A robot's forearm is built of two parallel members; design the one on the far side. From the elbow's axis, x runs forward to the wrist. A 10 mm elbow pin crosses at x = 0. End pieces meet it at x = −218 and x = 543, each with a tongue 15.6 mm wide, 45.6 mm high and 44 mm long, tapped M5 from below 18 and 36 mm in from the joint. Two spacers to the other member, at x = 81 and 256, have 10 mm spigots and M6 threads. A motor mount needs two 7 mm rivet nuts on top, at x = 421.6 and 433.6, and a sensor lead wants a clip outside at x = 490. The elbow's actuator can bend this member with 120 N m at the pin. It works outdoors, and 20 are needed a year.

The tongues ask for a hollow member, and stock rectangular tube gives one with only sawing and drilling. 50 × 20 mm with 2 mm walls leaves the tongues 0.4 mm of room in width and height. In 6061-T6 the elbow section, less its pin hole, sees 120 N m / 3,130 mm³ = 38 MPa. The hole lies at mid-height, where it costs almost no strength.

The tube is 761 mm long, in one piece. At the spacers the inner wall is bored 10 mm for the spigot, but the outer wall only 6.6 mm for the screw. The spigot then bears on the outer wall from inside, and tightening can't crush the tube.

Four 5.5 mm holes underneath take the tongues' screws, and two of 7 mm on top the rivet nuts. A 3.2 mm pilot hole at x = 490, 9.5 mm below the middle, takes the clip's screw. A shallow line runs round the tube at x = 293.

The part in build123d (millimetres):

```python
"""Far beam."""

from math import pi, sqrt
from build123d import *

FOREARM_L = 565
LEAD_IN, THIN_LEAD_IN = 0.5, 0.3
CLEAR = {2.5: 2.9, 3: 3.4, 4: 4.5, 5: 5.5, 6: 6.6}
PIVOT_D = 10
BEAM_H, BEAM_W = 50, 20
BEAM_WALL = 2
TAIL_SEAM = -218
NOSE_SEAM, MIDDLE_SEAM, SEAM_LINE = 22, 293, (1, 0.2)  # the middle seam is a line round a whole tube
TENON_SCREWS = (18, 36)
CROSS_PINS = (81, 256)
SPIGOT_D = 10
LEAD_CLIP_X = 490
LEAD_CLIP_REACH = 9.5
CLIP_PILOT = 3.2
PITCH_BELT = dict(pitch=5, width=15, teeth=77, wheels=(48, 16))


def pitch_radius(belt, wheel):
    return belt["wheels"][wheel] * belt["pitch"] / (2 * pi)


def centres(belt):
    """The distance between the axes at which the belt is taut."""
    r1, r2 = pitch_radius(belt, 0), pitch_radius(belt, 1)
    free = belt["teeth"] * belt["pitch"] - pi * (r1 + r2)
    return (free + sqrt(free**2 - 8 * (r1 - r2) ** 2)) / 4


PITCH_MOTOR_Z = 41.5
PITCH_MOTOR_X = FOREARM_L - sqrt(centres(PITCH_BELT) ** 2 - PITCH_MOTOR_Z**2)
RAIL_BOLTS = (11, 23)
RIVET_NUT_D = 7
EAR_BACK = 19
RAIL_X = PITCH_MOTOR_X - EAR_BACK


def facing(at, way, x_way=None):
    """A place whose z looks along way."""
    return Plane(origin=at, x_dir=x_way, z_dir=way).location


def drilled(d, depth):
    return Solid.make_cylinder(d / 2, depth, Plane.XY.offset(-depth))


def bored(d, depth, mouth=None):
    """A hole with a 90 degree mouth: a lead-in, or a countersink."""
    mouth = mouth or d + 2 * LEAD_IN
    cone = (mouth - d) / 2
    return drilled(d, depth).fuse(Solid.make_cone(d / 2, mouth / 2, cone, Plane.XY.offset(-cone)))


DOWN = (0, 0, -1)
CUT = Mode.SUBTRACT
NOSE_X = FOREARM_L - NOSE_SEAM
TENON_HOLES = [TAIL_SEAM + x for x in TENON_SCREWS] + [NOSE_X - x for x in TENON_SCREWS]
RAIL_HOLES = [RAIL_X - x for x in RAIL_BOLTS]


def beam(inner):
    """A flat tube along x with the elbow at the origin; inner is the side (+1 or -1 in y) that looks at the other beam."""
    with BuildPart() as tube:
        with BuildSketch(Plane.YZ.offset(TAIL_SEAM)):
            Rectangle(BEAM_W, BEAM_H)
            Rectangle(BEAM_W - 2 * BEAM_WALL, BEAM_H - 2 * BEAM_WALL, mode=CUT)
        extrude(amount=NOSE_X - TAIL_SEAM)
        with BuildSketch(Plane.YZ.offset(MIDDLE_SEAM)):
            Rectangle(BEAM_W, BEAM_H)
            Rectangle(BEAM_W - 2 * SEAM_LINE[1], BEAM_H - 2 * SEAM_LINE[1], mode=CUT)
        extrude(amount=SEAM_LINE[0] / 2, both=True, mode=CUT)
        with Locations(facing((0, -BEAM_W / 2, 0), (0, -1, 0))):
            add(bored(PIVOT_D, BEAM_W, PIVOT_D + 2 * THIN_LEAD_IN), mode=CUT)
        with Locations(*[facing((x, inner * BEAM_W / 2, 0), (0, inner, 0)) for x in CROSS_PINS]):
            Hole(CLEAR[6] / 2)
            add(bored(SPIGOT_D, BEAM_WALL, SPIGOT_D + 2 * THIN_LEAD_IN), mode=CUT)
        with Locations(*[facing((x, 0, -BEAM_H / 2), DOWN) for x in TENON_HOLES]):
            add(drilled(CLEAR[5], BEAM_WALL), mode=CUT)
        with Locations(*[(x, 0, BEAM_H / 2) for x in RAIL_HOLES]):
            add(drilled(RIVET_NUT_D, BEAM_WALL), mode=CUT)
    return tube.part


LEAD_CLIP_HOLE = (LEAD_CLIP_X, BEAM_W / 2, -LEAD_CLIP_REACH)

with BuildPart() as far:
    add(beam(-1))
    with Locations(facing(LEAD_CLIP_HOLE, (0, 1, 0))):
        add(drilled(CLIP_PILOT, BEAM_WALL), mode=CUT)

result = far.part
```
